- The shaft runs lengthwise through a toy car and turns both its axle housings at once, in exact step.
- Datum: middle of the car, y along the shaft.
- Two plain bearings, bore 4.15 mm, 2 mm wide, at y ±37.
- A bevel pinion at each end, from y ±38.4 outward, with shoulders at ±39.5. Its bore is 3.9 mm across with two flats 2.9 apart, in line with a tooth. Both must point the same way.
- Clutch: a hub of 3.96 mm bore pressed on at y 29.5 to 33.5; a loose gear, a spring and a 0.5 mm washer between y 15 and 29.5. The spring's 20 N must stay within the shaft, held by 0.6 mm clips for a 3.2 mm groove.
- Torque between the ends: 0.15 N m when a child wrings the car.
- Room ends at y ±55.
- 200,000 a year.

Timing decides the shape. Two flats at each end, 3 mm apart and all in the same pair of planes, leave the pinions no other way to sit than in step or half a turn round, which is the same for them. The flats start at y ±39.5, and their shoulders stop the pinions when they are pressed on.

The shaft is 4 mm cold-heading wire, 104 mm long, cut and pointed, with the flats formed or trimmed in the same shop; zinc keeps rust off. Even if only a 3 mm core carried the 0.15 N m, the shear would be 16 × 150 / (π × 27) = 28 MPa.

Grooves 3.2 mm across and 0.65 wide at y 14.4 and 33.5 take the clips, one behind the spring and one behind the hub, so the thrust never reaches the bearings. The hub's seat keeps the full 4 mm for a rolled knurl. The ends have 0.7 mm chamfers to lead the pinions on.

The model, in FreeCAD:

```python
"""Twist shaft, drawn along z, which is the brief's y. Two flats at each end for the pinions, and two grooves for the clips.
The knurl under the clutch hub is not modelled; its crests stand 0.05 a side above the 4 mm seat."""

import FreeCAD as App
import Part
from FreeCAD import Vector

SHAFT_D = 4
SHAFT_END = 52
SHAFT_POINT = 0.7
FLATS_AF, FLATS_Y = 3, 39.5  # the flats at both ends lie in the same pair of planes and time the axle housings to each other; each pinion stops on their shoulders
CLUTCH_Y = 24.5
CLUTCH_FACE = 5
CLUTCH_HUB_L = 4
SPRING_L = 9
WASHER_T, CLIP_T, CLIP_GROOVE_D, CLIP_GROOVE_W = 0.5, 0.6, 3.2, 0.65  # ISO 7092 and DIN 6799
HUB_Y, SPRING_Y = CLUTCH_Y + CLUTCH_FACE, CLUTCH_Y - SPRING_L
CLIP_YS = (SPRING_Y - WASHER_T - CLIP_T, HUB_Y + CLUTCH_HUB_L)  # one clip behind the spring and one behind the hub take its thrust


r, groove = SHAFT_D / 2, CLIP_GROOVE_D / 2
shaft = Part.makeCylinder(r, 2 * SHAFT_END, Vector(0, 0, -SHAFT_END))
ends = [e for e in shaft.Edges if abs(e.CenterOfMass.z) > SHAFT_END - 0.01]
shaft = shaft.makeChamfer(SHAFT_POINT, ends)

grooves = []
for y in CLIP_YS:
    ring = Part.makeCylinder(r + 1, CLIP_GROOVE_W, Vector(0, 0, y))
    grooves.append(ring.cut(Part.makeCylinder(groove, CLIP_GROOVE_W, Vector(0, 0, y))))

flats = [
    Part.makeBox(r + 1 - FLATS_AF / 2, 2 * r, SHAFT_END - FLATS_Y, Vector(x, -r, z))
    for x in (FLATS_AF / 2, -r - 1)
    for z in (FLATS_Y, -SHAFT_END)
]

result = shaft.cut(grooves + flats).removeSplitter()
Part.show(result)
```
